Each gantry rail on a cutting table is an aluminium profile with a rack under its nose. Both ends need closing, and at the home end the closure also backs up the gantry's stop.

Distances are outward from the table's wall, heights from the floor.

- Profile: from 3 to 90 out and 465 to 555 high. Its outer face slopes from (48, 555) to (90, 499).
- Threads in its end: M8 at (29, 534) and (29, 491).
- Rack end, flush with the profile: M6 thread at (80, 485).
- The stop's bar, 11 wide, presses on the plate at (65, 524) with up to 3 kN.
- A guide block passes above 555.
- The plate must fit either side of the table and either end.
- 160 a year.

The stop sets the thickness. Its 3 kN acts 17.7 mm outside the line between the upper M8 screw and the M6 screw, so the plate bends there. If 46 mm of that line works, 6.35 mm steel sees 3000 x 17.7 / 309 = 172 MPa, below S235's 235. At 4.76 mm it would be 306 MPa and yield.

The outline follows the profile and stands 2 mm proud at the nose, so it covers nearly all of the rack's end as well. It stops at 555, below the guide block. At the back it leaves 1 mm to the wall, which limits how far the rail can be shimmed inward at its ends.

Three plain clearance holes go straight through, so the plate can be turned over for the other side or end. It is laser-cut, tumbled and blackened.

CAD program (build123d, mm):

```python
"""Rail end plate."""

from functools import cache
from build123d import *

PLATE = 6.35
CLEAR = {3: 3.4, 4: 4.5, 5: 5.5, 6: 6.6, 8: 9, 10: 11, 12: 13.5}
RAIL_LOW = 465
RAIL_HIGH = 555
RAIL_BROW, RAIL_NOSE = (48, RAIL_HIGH), (90, 499)
RAIL_CORES = [(29, 534), (29, 491)]
RACK = 20
RACK_U, RACK_Z = 70, 494
END_PLATE_SCREW = (RACK_U + RACK / 2, RACK_Z - 9)
Y = Vector(0, 1, 0)
UPWARD = (Align.CENTER, Align.CENTER, Align.MIN)


def along(y):
    return Plane.XZ.offset(-y)


def outline(plane, points):
    """A sketch through points (x, y) or (x, y, corner radius)."""
    with BuildSketch(plane) as sketch:
        Polygon(*[p[:2] for p in points], align=None)
        for p in points:
            if len(p) > 2 and p[2]:
                fillet(sketch.vertices().sort_by_distance((p[0], p[1], 0))[0], p[2])
    return sketch.sketch


def boss(spots, way, d, length, mode=Mode.ADD):
    with Locations(*[Plane(tuple(s), z_dir=way) for s in spots]):
        Cylinder(d / 2, length, align=UPWARD, mode=mode)


def drill(spots, way, d, depth):
    boss(spots, way, d, depth, Mode.SUBTRACT)


@cache
def make_rail_end_plate():
    with BuildPart() as plate:
        extrude(outline(along(0), [(1, RAIL_LOW, 2), (RACK_U - 8, RAIL_LOW, 4), (RAIL_NOSE[0] + 2, RAIL_LOW + 10, 4), (RAIL_NOSE[0] + 2, RAIL_NOSE[1], 4), (*RAIL_BROW, 3), (1, RAIL_HIGH, 2)]), PLATE / 2, both=True)
        drill([(u, -PLATE / 2, z) for u, z in RAIL_CORES], Y, CLEAR[8], PLATE)
        drill([(END_PLATE_SCREW[0], -PLATE / 2, END_PLATE_SCREW[1])], Y, CLEAR[6], PLATE)
    return plate.part


result = make_rail_end_plate()
```
